Please design the large gear that drives a robot's waist reducer. Heights are from the end face of the reducer's hollow input hub, upward positive.

- The hub is 84 mm outside and 60 mm inside, with six M5 threads, 12 mm deep, on a 72 mm circle in its end face.
- A fixed cable tube, 56 mm across, passes up through the middle.
- The pinion has 21 teeth of module 2, 105 mm from the axis, and spans -4 to +16 mm. The pair must give 4:1.
- The round gear case is 202 mm across, with its ceiling at +26. The reducer's body starts at -18.

Peak torque on this gear is 67 N m, in both directions, at up to about 900 rpm. It runs in grease and should last as long as the robot. We build 200 robots a year, one gear in each.

A ratio of 4:1 on 21 teeth means 84 teeth, 172 mm over the tips, which leaves 15 mm to the case wall. The face is 18 mm wide, 1 mm inside the pinion at each end, so small height errors do not shorten the contact.

Peak tooth force is 67 / 0.084 = 800 N, about 50 MPa at the tooth root. Wear matters more than strength, so the gear is 16MnCr5, turned, hobbed and case-hardened.

Hardening distorts the blank. The 84 mm register, which fits 3 mm over the hub, is therefore ground afterwards and centres the teeth.

Inside the rim the gear is recessed to a web 8 mm thick over the hub. Six M5 screws clamp it there, and their 5 mm heads stay below the gear's top face. The rim keeps 8.5 mm of steel under the tooth roots. The 60 mm bore leaves 2 mm round the cable tube.

The part in CadQuery (millimetres):

```python
"""Waist wheel. The end face of the reducer's input hub lies at z = 80, and z points up."""

import math
import cadquery as cq

CLEARANCE = {5: 5.5}
LEAD = 0.5


def polar(r, angle):
    return r * math.cos(math.radians(angle)), r * math.sin(math.radians(angle))


BACKLASH, PRESSURE_ANGLE = 0.06, 20  # backlash in modules


def half_tooth(r, module, teeth):
    """The angle from the middle of an involute tooth to its flank, at radius r."""
    involute = lambda a: math.tan(a) - a
    base = module * teeth / 2 * math.cos(math.radians(PRESSURE_ANGLE))
    return (math.pi / 2 - BACKLASH) / teeth + involute(math.radians(PRESSURE_ANGLE)) - involute(math.acos(min(base / r, 1)))


def toothed_bar(module, teeth, z0, z1):
    """A bar with the gear's teeth, a little over the tip radius; a tooth stands on +x."""
    root, tip, step = module * (teeth / 2 - 1.25), module * (teeth / 2 + 1) + 0.1, 360 / teeth
    middle = (2 * root + tip) / 3
    at = lambda r, k, side: polar(r, k * step + side * math.degrees(half_tooth(r, module, teeth)))
    bar = cq.Workplane("XY", origin=(0, 0, z0)).moveTo(*at(root, 0, -1))
    for k in range(teeth):
        if k:
            bar = bar.lineTo(*at(root, k, -1))
        bar = (
            bar.threePointArc(at(middle, k, -1), at(tip, k, -1))
            .lineTo(*at(tip, k, 1))
            .threePointArc(at(middle, k, 1), at(root, k, 1))
        )
    return bar.close().extrude(z1 - z0)


WAIST_HUB, WAIST_HUB_TOP = (84, 60), 80  # the input hub's outside and bore
MODULE, TEETH, Z0, Z1 = 2, 84, 77, 95
TIP = MODULE * (TEETH + 2)
WAIST_WEB = WAIST_HUB_TOP + 8
RIM_BORE, RIM_FILLET = 146, 2

# The half section of the turned blank
blank = (
    cq.Workplane("XZ")
    .moveTo(WAIST_HUB[0] / 2 + LEAD, Z0)
    .lineTo(TIP / 2 - LEAD, Z0)
    .line(LEAD, LEAD)
    .lineTo(TIP / 2, Z1 - LEAD)
    .line(-LEAD, LEAD)
    .lineTo(RIM_BORE / 2 + LEAD, Z1)
    .line(-LEAD, -LEAD)
    .lineTo(RIM_BORE / 2, WAIST_WEB + RIM_FILLET)
    .tangentArcPoint((-RIM_FILLET, -RIM_FILLET))
    .lineTo(WAIST_HUB[1] / 2 + LEAD, WAIST_WEB)
    .line(-LEAD, -LEAD)
    .lineTo(WAIST_HUB[1] / 2, WAIST_HUB_TOP + LEAD)
    .line(LEAD, -LEAD)
    .lineTo(WAIST_HUB[0] / 2, WAIST_HUB_TOP)
    .lineTo(WAIST_HUB[0] / 2, Z0 + LEAD)
    .close()
    .revolve(360, (0, 0), (0, 1))
)

result = (
    blank.intersect(toothed_bar(MODULE, TEETH, Z0 - 1, Z1 + 1))
    .copyWorkplane(cq.Workplane("XY", origin=(0, 0, WAIST_WEB)))
    .polarArray(72 / 2, 0, 360, 6)
    .hole(CLEARANCE[5])
)
```
